Design the piston of a 25 mm gripper cylinder with an anodised bore, worked at up to 6.9 bar over a 3.2 mm stroke; 800 a year. The datum is the face that meets a spring seat in front. With the jaws closed, the bore starts level with this face, its blind end lies 16.6 mm behind, and a 2 mm air orifice opens 11.6 mm behind. The piston then moves forward. An 8 mm rod enters from the front to 7.5 mm behind the datum, held by an M4 x 10 screw from the rear, and air must not leak along it past a 1 mm O-ring. The piston also carries a 21.95 x 1.78 mm four-lobed seal, a 24 x 18 x 3 mm ring magnet and a rear bumper, 13.5 x 7.5 x 1.5 mm. It centres in the seat, and takes 60 N sideways from the rod.

I turn it from 6061 in two chuckings, with the skirt, seal groove and rod socket cut in the first so that they share one axis.

The magnet sits in front on a spigot 3.2 mm long, so the skirt starts where the bore still surrounds it at full stroke. The 3.5 mm skirt takes the 60 N at about 0.8 MPa and has a PTFE film, softer than the bore. The groove squeezes the seal only 11%, for low drag.

Behind the seal the piston narrows to a 16 mm boss, which keeps the orifice open. A 13 mm nose centres it in the seat. The socket's mouth is opened to 9.6 mm for the O-ring.

The bumper snaps past a 0.3 mm lip into a recess 0.9 mm deep and stands 0.6 mm proud. A 2 mm cross hole feeds air behind it; otherwise the bumper could seal off the middle of the piston at the start of the stroke.

The part in CadQuery (millimetres):

```python
"""Piston."""

import cadquery as cq

LEAD_IN = 0.3
BORE_D = 25
ROD_D = 8
SOCKET_DEPTH = 7.5
SEAL_GROOVE_W = 2.5
PISTON_GROOVE_D = 21.85
PISTON_PLAY, PISTON_SKIRT, PISTON_LAND, PISTON_L, PISTON_BOSS_D = 0.15, 3.5, 1.4, 16, 16
PISTON_NOSE_D = 13
PISTON_NOSE_L = 2.5
PISTON_SCREW_Z = 11
PISTON_CLEAR_D = 4.5
PISTON_CBORE_D = 8
SOCKET_GLAND_D = 9.6
SOCKET_GLAND_L = 1.4
VENT_D, VENT_Z = 2, 12.8  # lets air in behind the rear bumper
MAGNET_BORE = 18
MAGNET_T = 3
MAGNET_PLAY = 0.2
BUMPER_SINK, BUMPER_RECESS_D, BARB_D, BARB_T = 0.9, 13.3, 12.7, 0.3  # the piston's lip bites into the rear bumper
SPIGOT_L = MAGNET_T + MAGNET_PLAY
PISTON_GROOVE_Z = SPIGOT_L + PISTON_SKIRT
PISTON_BOSS_Z = PISTON_GROOVE_Z + SEAL_GROOVE_W + PISTON_LAND

r, spigot, boss, c = (BORE_D - PISTON_PLAY) / 2, (MAGNET_BORE - MAGNET_PLAY) / 2, PISTON_BOSS_D / 2, LEAD_IN
nose, tip = PISTON_NOSE_D / 2, -PISTON_NOSE_L

# Nose, magnet spigot, skirt, seal groove and rear boss
profile = [
    (0, tip), (nose - c, tip), (nose, tip + c), (nose, 0),
    (spigot - c, 0), (spigot, c), (spigot, SPIGOT_L),
    (r - c, SPIGOT_L), (r, SPIGOT_L + c),
    (r, PISTON_GROOVE_Z), (PISTON_GROOVE_D / 2, PISTON_GROOVE_Z),
    (PISTON_GROOVE_D / 2, PISTON_GROOVE_Z + SEAL_GROOVE_W), (r, PISTON_GROOVE_Z + SEAL_GROOVE_W),
    (r, PISTON_BOSS_Z - c), (r - c, PISTON_BOSS_Z),
    (boss, PISTON_BOSS_Z), (boss, PISTON_L - c), (boss - c, PISTON_L),
    # Recess for the rear bumper, undercut so that its lip is a barb
    (BARB_D / 2, PISTON_L), (BARB_D / 2, PISTON_L - BARB_T),
    (BUMPER_RECESS_D / 2, PISTON_L - BARB_T), (BUMPER_RECESS_D / 2, PISTON_L - BUMPER_SINK),
    (0, PISTON_L - BUMPER_SINK),
]
piston = cq.Workplane("XZ").polyline(profile).close().revolve(360, (0, 0), (0, 1))

# Socket for the rod, its mouth opened for the O-ring
piston = (
    piston.copyWorkplane(cq.Workplane("YX", origin=(0, 0, tip)))
    .hole(ROD_D, PISTON_NOSE_L + SOCKET_DEPTH)
    .copyWorkplane(cq.Workplane("YX", origin=(0, 0, tip)))
    .cskHole(SOCKET_GLAND_D, SOCKET_GLAND_D + 2 * LEAD_IN, 90, SOCKET_GLAND_L)
)

# Screw seat and cross hole
piston = (
    piston.copyWorkplane(cq.Workplane("XY", origin=(0, 0, PISTON_L)))
    .cboreHole(PISTON_CLEAR_D, PISTON_CBORE_D, PISTON_L - PISTON_SCREW_Z)
    .copyWorkplane(cq.Workplane("YZ", origin=(boss, 0, VENT_Z)))
    .hole(VENT_D, boss)
)

result = piston
```
